Standing on an earthed stage, this plate carries a wafer carrier of 60 N and leads static from its walls to the stage; 200 a year are needed, washed and used at 15 to 60 °C. Measured in mm from the carrier's middle plane (x), its front (y) and the stage (z), the stage's guides hold a 40 mm crossbar centred on y = 103, and rails 102 apart ahead of it and 60 behind. Two acetal walls stand at z = 5, with inner faces through (±69,0), (±66,19), (±66,115), (±40,141), (±40,190), outer faces through (±84,0), (±84,19), (±95,30), (±95,130), (±55,170), (±55,190), M4 threads at (±82,30), (±82,80), (±82,130), (±47.5,180) and 4 mm dowel holes at (±82,100), with 4 mm slots, 5.5 long in y, for the dowels at (±77,10); blocks 6 by 44 at (±63,48.5) have M3 threads 14 to either side in y; lock feet, 10 by 16, slide through at (±81.5,48.5).

The guides ask for an H, so two openings run out to the front and rear and leave rails and crossbar in one plane. Their lower edges have 2 mm lead-ins. The plate is 6061-T6, milled from both sides and anodised black. The underside and the wall seats stay bare, so that static can pass.

It is 8 mm thick, with 3 mm rebates that put the walls at z = 5. Screw heads sink 2.5 mm into the underside, so they stay clear of the stage. The wall screws get 5 mm holes, because acetal grows more than aluminium. The dowels are pressed 3.5 mm deep over small vents.

Each foot runs in a 10.2 × 16.2 mm window, 0.1 mm clear a side. Holes of 3.5 mm at the window's corners make room for the foot's square edges and drain wash water. The crossbar also has one 20 mm and two 3 mm holes.

The part in build123d (millimetres):

```python
"""Base."""

from build123d import *

AXIS_Y = 100  # axis of the wafers
DEPTH = 190
MOUTH_X, NOSE_X, SIDE_X, REAR_X = 69, 84, 95, 40
RIB_X = 66  # the walls' inner faces behind the mouth; the keepers, blocks of 6 by 44, stand against them
FLARE_Y = 19
TURN_Y = 115
TURN_R = 25
LEG_X, BACK_Y, OUTER_R = 55, 130, 10  # outside of the rear
MOUTH, THROAT = (MOUTH_X, 0), (RIB_X, FLARE_Y)
TURN, KNEE = (RIB_X, TURN_Y), (REAR_X, TURN_Y + RIB_X - REAR_X)
INNER = [MOUTH, THROAT, TURN, KNEE, (REAR_X, DEPTH)]
OUTER = [(NOSE_X, 0), (NOSE_X, FLARE_Y), (SIDE_X, FLARE_Y + SIDE_X - NOSE_X),
         (SIDE_X, BACK_Y), (LEG_X, BACK_Y + SIDE_X - LEG_X), (LEG_X, DEPTH)]
PLATE_T = 8
SEAT_T = 5
CORNER_R = 3.5
EDGE = 0.5
REBATE_PLAY = 0.3
RAIL_X, BAR_X, BAR_Y, BAR_W = 51, 30, 103, 40
LEAD_IN = 2  # under those edges
PORT_D, PORT_X = 20, 30
TAG_D, TAG_XS = 3, (-40, -20)
LOCK_Y = 48.5
COMB_W = 16
TOOTH_X = 62  # inner face of the lock; with TOOTH_H and SPINE_T it places the foot
TOOTH_H = 14.5
SPINE_T = 10
KEEPER_L = 44
KEEPER_T = 6
PLAY = 0.2
WINDOW_RELIEF = 3.5  # corner holes of the foot's window, which drain the channel
WALL_SCREWS = [(82, 30), (82, 80), (82, 130), (47.5, 180)]
FIXED_DOWEL, GUIDE_DOWEL = WALL_DOWELS = [(82, AXIS_Y), (77, 10)]
WALL_CLEAR = 5
KEEPER_SCREW_GAP = 28
DOWEL_D = 4
DOWEL_VENT = 2.5
PLATE_HOLE = 4
DOWEL_PRESS = DOWEL_D - 0.02
M3_CLEAR = 3.4
M3_BORE = 6.5
M4_BORE = 8.5
BUTTON_SINK = 2.5
KEEPER_X = RIB_X - KEEPER_T / 2
COMB_T = TOOTH_H + SPINE_T
COMB_X = TOOTH_X + COMB_T / 2
FOOT_X = COMB_X + TOOTH_H / 2
WINDOW = (SPINE_T + PLAY, COMB_W + PLAY)
KEEPER_SCREWS = [(KEEPER_X, LOCK_Y + s * KEEPER_SCREW_GAP / 2) for s in (-1, 1)]


def both_sides(points):
    """The points of the right side, then their mirror images on the way back."""
    return points + [(-x, y) for x, y in reversed(points)]


def corners(sketch, points):
    return [sketch.vertices().sort_by_distance((x, y, 0))[0] for x, y in points]


def plate_outline():
    with BuildSketch() as outline:
        Polygon(*both_sides(OUTER), align=None)
        fillet(corners(outline, both_sides([OUTER[1], OUTER[4]])), OUTER_R)
    return outline.sketch


def base_openings():
    """Before and behind the crossbar."""
    front, rear, beyond = BAR_Y - BAR_W / 2, BAR_Y + BAR_W / 2, 2 * CORNER_R
    with BuildSketch() as openings:
        Polygon(*both_sides([(RAIL_X, -beyond), (RAIL_X, front - (RAIL_X - BAR_X)), (BAR_X, front)]), align=None)
        Polygon(*both_sides([(BAR_X, rear), (BAR_X, DEPTH + beyond)]), align=None)
        fillet(openings.vertices(), CORNER_R)
    return openings.faces()


def end_plate(outer_edge, openings=()):
    """The plate without its windows and crossbar holes: the underside at z = 0, and rebates for walls and keepers."""
    with BuildPart() as plate:
        extrude(plate_outline(), amount=SEAT_T)
        chamfer(plate.edges().group_by(Axis.Z)[0], outer_edge)
        with BuildSketch(Plane.XY.offset(SEAT_T)) as land:
            Polygon(*both_sides([(x - REBATE_PLAY, y) for x, y in INNER]), align=None)
            fillet(corners(land, both_sides([TURN])), TURN_R)
            fillet(corners(land, both_sides([KNEE])), CORNER_R)
            with Locations(*both_sides([(REAR_X + CORNER_R - 1, KNEE[1] + 1)])):
                Circle(CORNER_R, mode=Mode.SUBTRACT)  # relief for the wall's sharp corner
            with Locations(*both_sides([(RIB_X, LOCK_Y)])):  # the pocket's round ends run past the keeper
                RectangleRounded(2 * (KEEPER_T + PLAY), KEEPER_L + 2 * CORNER_R, CORNER_R, mode=Mode.SUBTRACT)
        extrude(amount=PLATE_T - SEAT_T)
        for opening in openings:
            extrude(opening, amount=PLATE_T, mode=Mode.SUBTRACT)
            extrude(offset(opening, LEAD_IN, mode=Mode.PRIVATE), amount=LEAD_IN, taper=45, mode=Mode.SUBTRACT)
        chamfer(plate.edges().group_by(Axis.Z)[-1], EDGE)
        with Locations(Rot(0, 180, 0)):
            with Locations(*both_sides(WALL_SCREWS)):
                CounterBoreHole(WALL_CLEAR / 2, M4_BORE / 2, BUTTON_SINK)
            with Locations(*both_sides(KEEPER_SCREWS)):
                CounterBoreHole(M3_CLEAR / 2, M3_BORE / 2, BUTTON_SINK)
        with Locations((0, 0, SEAT_T)), Locations(*both_sides(WALL_DOWELS)):
            CounterBoreHole(DOWEL_VENT / 2, DOWEL_PRESS / 2, PLATE_HOLE)
    return plate.part


with BuildPart() as base:
    add(end_plate(EDGE, base_openings()))
    with Locations((PORT_X, BAR_Y)):
        Hole(PORT_D / 2)
    with Locations(*[(x, BAR_Y) for x in TAG_XS]):
        Hole(TAG_D / 2)
    with BuildSketch(), Locations(*both_sides([(FOOT_X, LOCK_Y)])):
        Rectangle(*WINDOW)
        with GridLocations(*WINDOW, 2, 2):
            Circle(WINDOW_RELIEF / 2)
    extrude(amount=SEAT_T, mode=Mode.SUBTRACT)

result = base.part
```
